A small servo motor needs a pinion on its 1.5 mm shaft, which is knurled at the end and stands 3.5 mm out of the motor's face, past a boss 1.2 mm high. It drives an acetal wheel of 53 teeth, module 0.3, 20° and shift -0.45, on an axis 9.3 mm away, whose teeth lie 2.0 to 2.9 mm above that face. The motor goes in from below, so the pinion must pass a 4.36 mm hole and then run in a pocket that narrows to about 4.1 mm. It sees 11,300 rpm, 0.0033 N m at stall and both directions; order quantity is 200,000 a year.

A ratio of 53 to 9 at module 0.3 makes this pinion 3.55 mm across the tips, which passes the 4.36 mm hole and runs clear in the pocket. The positive shift thickens the roots of so few teeth, and the wheel's equal negative shift keeps the pair on its 9.3 mm centres.

The material follows from the bore. About 0.38 mm is left between it and the roots, and a plastic ring that thin would relax on the shaft and slip. Free-cutting brass keeps its grip and runs well against acetal. The bore is 1.45 mm, pressed over the knurl.

It is turned and drilled from rod in one holding, then hobbed located on its bore, so the teeth run true to the shaft. A face of 1.9 mm ends level with the shaft's tip and covers the wheel's 0.9 mm with at least 0.4 mm over at each side. Small errors in pressing height or end play therefore don't matter.

CAD program (FreeCAD, mm):

```python
"""Motor pinion. Its lower end lies on z = 0, which is 1.6 mm above the motor's face."""

import FreeCAD as App
import Part
from FreeCAD import Vector
from math import acos, cos, degrees, pi, radians, sin, tan


class Teeth:
    """A ring of involute teeth. The flanks run from the tip circle down to the form circle, where a full round root joins them."""

    def __init__(self, count, module, pressure_angle, shift, tip_d, form_d, face):
        self.count = count
        self.module = module
        self.pressure_angle = pressure_angle
        self.shift = shift
        self.tip_d = tip_d
        self.form_d = form_d
        self.face = face

    @property
    def is_pinion(self):
        return self.count < 20


BACKLASH = 0.06  # taken off the wheels' teeth
MOTOR_PINION = Teeth(9, 0.3, 20, 0.45, 3.55, 2.5, 1.9)
PINION_BORE = 1.45  # pressed on the shaft's knurled end


def polar(radius, angle):
    return Vector(radius * cos(angle), radius * sin(angle), 0)


def base_radius(teeth):
    return teeth.module * teeth.count / 2 * cos(radians(teeth.pressure_angle))


def flank_slope(teeth, radius):
    """The flank's pressure angle at a radius; inside the base circle the flank is radial."""
    return acos(min(1, base_radius(teeth) / radius))


def half_tooth(teeth, radius):
    """Half the angle that a tooth spans at a radius."""
    alpha, slope, thinning = radians(teeth.pressure_angle), flank_slope(teeth, radius), 0 if teeth.is_pinion else BACKLASH
    return (pi / 2 + 2 * teeth.shift * tan(alpha) - thinning / teeth.module) / teeth.count + tan(alpha) - alpha - tan(slope) + slope


def root_radius(teeth):
    """The bottom of the round that is tangent to both flanks on the form circle."""
    form = teeth.form_d / 2
    slope, half_gap = flank_slope(teeth, form), pi / teeth.count - half_tooth(teeth, form)
    return form * (cos(slope) - sin(half_gap)) / cos(slope + half_gap)


def spline(points):
    curve = Part.BSplineCurve()
    curve.interpolate(points)
    return curve.toShape()


def gear_sketch(teeth, mate_side):
    """Involute flanks and round roots. A pinion has a tooth toward its mate, which lies on +x (1) or -x (-1), and a wheel a gap."""
    pitch, form, tip = 2 * pi / teeth.count, teeth.form_d / 2, teeth.tip_d / 2
    flank = [(r, half_tooth(teeth, r)) for r in (form + (tip - form) * step for step in (0, 0.08, 0.18, 0.32, 0.5, 0.75, 1))]
    rising, falling = [polar(r, -half) for r, half in flank], [polar(r, half) for r, half in reversed(flank)]
    tooth = [
        spline(rising),
        Part.Arc(rising[-1], Vector(tip, 0, 0), falling[0]).toShape(),
        spline(falling),
        Part.Arc(falling[-1], polar(root_radius(teeth), pitch / 2), polar(form, pitch - flank[0][1])).toShape(),
    ]
    first = (0 if teeth.is_pinion else 0.5) + (0 if mate_side > 0 else teeth.count / 2)
    ring = [edge.rotated(Vector(0, 0, 0), Vector(0, 0, 1), degrees((first + k) * pitch)) for k in range(teeth.count) for edge in tooth]
    return Part.Face(Part.Wire(ring))


pinion = gear_sketch(MOTOR_PINION, -1).extrude(Vector(0, 0, MOTOR_PINION.face))
pinion = pinion.cut(Part.makeCylinder(PINION_BORE / 2, MOTOR_PINION.face))

result = pinion
Part.show(result)
```
